- Passes the push of an M8 setting screw to the spring that sets a pump's pressure, and keeps oil away from the screw's thread.
- It slides in a 16 mm bore. Datum is the rim of a fixed seat at the inner end, 11.5 mm inside and 20 mm outside. The bore's floor, through which the screw enters, is 28 mm from that rim.
- The spring is 11 mm in outside diameter and comes out of the seat. At 350 bar its outer end lies 17 mm from the rim and it presses with 164 N.
- From there the follower must move 0.7 mm inward (400 bar, 190 N) and 4 mm outward (about 45 bar), each time to a solid stop.
- Oil at up to 2 bar, sealed by a 12.5 x 2 O-ring.
- Yearly need: 2,000.

The two stops settle the length. Between seat rim and bore floor there are 28 mm, and the follower needs 0.7 + 4 mm of travel, so it is 23.3 mm long. Nobody can then set the pump beyond the spring's range, whatever the screw does.

It is a cup. The spring sits 16.3 mm deep in an 11.5 mm bore, which keeps it straight. The open rim meets the seat at the high setting, and the closed end meets the bore floor at the low one.

The O-ring groove lies in the solid 7 mm end. Cut into the 2.2 mm skirt, it would leave only 0.65 mm of wall. Its depth squeezes the 2 mm cord to 1.6 mm. The outside is 15.92 mm, loose enough to slide freely, since the ring does the sealing.

With 190 N on the screw's tip the stress is a few MPa. Free-cutting steel, turned and tumbled, is enough without hardening.

CAD program (OpenSCAD, mm):

```openscad
// Spring follower, drawn at its 350 bar setting. z points outward, toward the screw; the seat's rim is at z = 96.

$fn = 96;

PLAY = 0.04;  // running fit, off the follower's radius
BLOCK_BACK = 110;
SEAT_Y = 85;
PILOT_ROOM_D = 11.5;
POPPET_CONE = 4;
POPPET_T = 2;
FOLLOWER_D = 16;
FOLLOWER_T = 7;
SET_IN = 0.7;
STUD_L = 14;
RING_GROOVE_W = 2.8;
RING_GROOVE_DEPTH = 1.6;
CONTROL_SPRING_FITTED_LENGTH = 22;  // 164 N on the poppet: 350 bar at the outlet
SPRING_Y = SEAT_Y + POPPET_CONE + POPPET_T;
FOLLOWER_Y = SPRING_Y + CONTROL_SPRING_FITTED_LENGTH;
SET_TIP_Y = FOLLOWER_Y + FOLLOWER_T;
CAP_NOSE_Y = BLOCK_BACK - STUD_L;
FOLLOWER_R = FOLLOWER_D / 2 - PLAY;
FOLLOWER = [
    [FOLLOWER_R, CAP_NOSE_Y + SET_IN],
    [FOLLOWER_R, SET_TIP_Y - 1],
    [FOLLOWER_R - 0.5, SET_TIP_Y]
];
FOLLOWER_GROOVE = [FOLLOWER_D / 2 - RING_GROOVE_DEPTH, FOLLOWER_Y + 2, RING_GROOVE_W];

// Solid of revolution about z under an outline, with a groove of [root, z, width].
module turned(outline, groove) {
    rotate_extrude()
        difference() {
            polygon(concat(
                [[0, outline[0][1]]],
                outline,
                [[0, outline[len(outline) - 1][1]]]
            ));
            translate([groove[0], groove[1]])
                square([groove[0], groove[2]]);
        }
}

difference() {
    turned(FOLLOWER, FOLLOWER_GROOVE);
    cylinder(d = PILOT_ROOM_D, h = FOLLOWER_Y);
}
```
